The utility holds each plug-in meter on its cover with a hoop that it can seal. Design the hoop; the latch's two ears are separate pieces of 0.8 mm aluminium, welded to its side.

The cover has a round rim, 177 mm outside diameter and 1.5 mm thick, with its front 11 mm above the cover's face. The neck behind the rim is 161 mm across. The meter's flange seats on the rim's front, and the hoop must grip both together all the way round.

It has to open by hand to pass over the rim, then spring back so that the ears meet and latch. Each ear needs a flat landing along the hoop's side. With no meter fitted, the hoop hangs loosely on the rim.

It lives outdoors in rain and is taken off whenever a meter is changed. There are three in a stack and we build 2,000 stacks, so allow for 6,000 a year.

A channel section bent into a split hoop grips rim and meter from both sides at once. It is rolled from 0.8 mm aluminium 5052-H32, which is thin enough to flex open, has some spring in that temper and needs no coating against rain. The ears are aluminium too, so they weld to it directly.

The hoop is 181 mm outside and 12 mm wide. Inside, that leaves 179.4 mm of diameter, or 1.2 mm all round the 177 mm rim, and a channel 10.4 mm wide for the rim and the meter's flange.

The lips come in to 168 mm. The rear one reaches 4.5 mm behind the rim when centred and still clears the 161 mm neck by 3.5 mm. The flat side of one lip takes both ears.

One split, about 1.6 mm wide at the outside, lets the hoop open. The gap is small so that the grip is nearly unbroken once the latch is shut.

The part in CadQuery (millimetres):

```python
"""Sealing ring. Split channel hoop that takes the cover's rim and the meter's flange; the split is at +Y."""

import cadquery as cq

RING, RING_BORE, RING_W, RING_T, RING_R = 181, 168, 12, 0.8, 1.2
RING_GAP = 1

outer_r = RING_R + RING_T
bend_x = RING / 2 - outer_r

ring = (
    cq.Workplane("XZ")
    .moveTo(RING_BORE / 2, 0)
    .lineTo(bend_x, 0)
    .tangentArcPoint((outer_r, outer_r))
    .lineTo(RING / 2, RING_W - outer_r)
    .tangentArcPoint((-outer_r, outer_r))
    .lineTo(RING_BORE / 2, RING_W)
    .lineTo(RING_BORE / 2, RING_W - RING_T)
    .lineTo(bend_x, RING_W - RING_T)
    .tangentArcPoint((RING_R, -RING_R))
    .lineTo(RING / 2 - RING_T, outer_r)
    .tangentArcPoint((-RING_R, -RING_R))
    .lineTo(RING_BORE / 2, RING_T)
    .close()
    .revolve(360 - RING_GAP, (0, 0, 0), (0, 1, 0))
    .rotate((0, 0, 0), (0, 0, 1), 90 + RING_GAP / 2)
)

result = ring
```
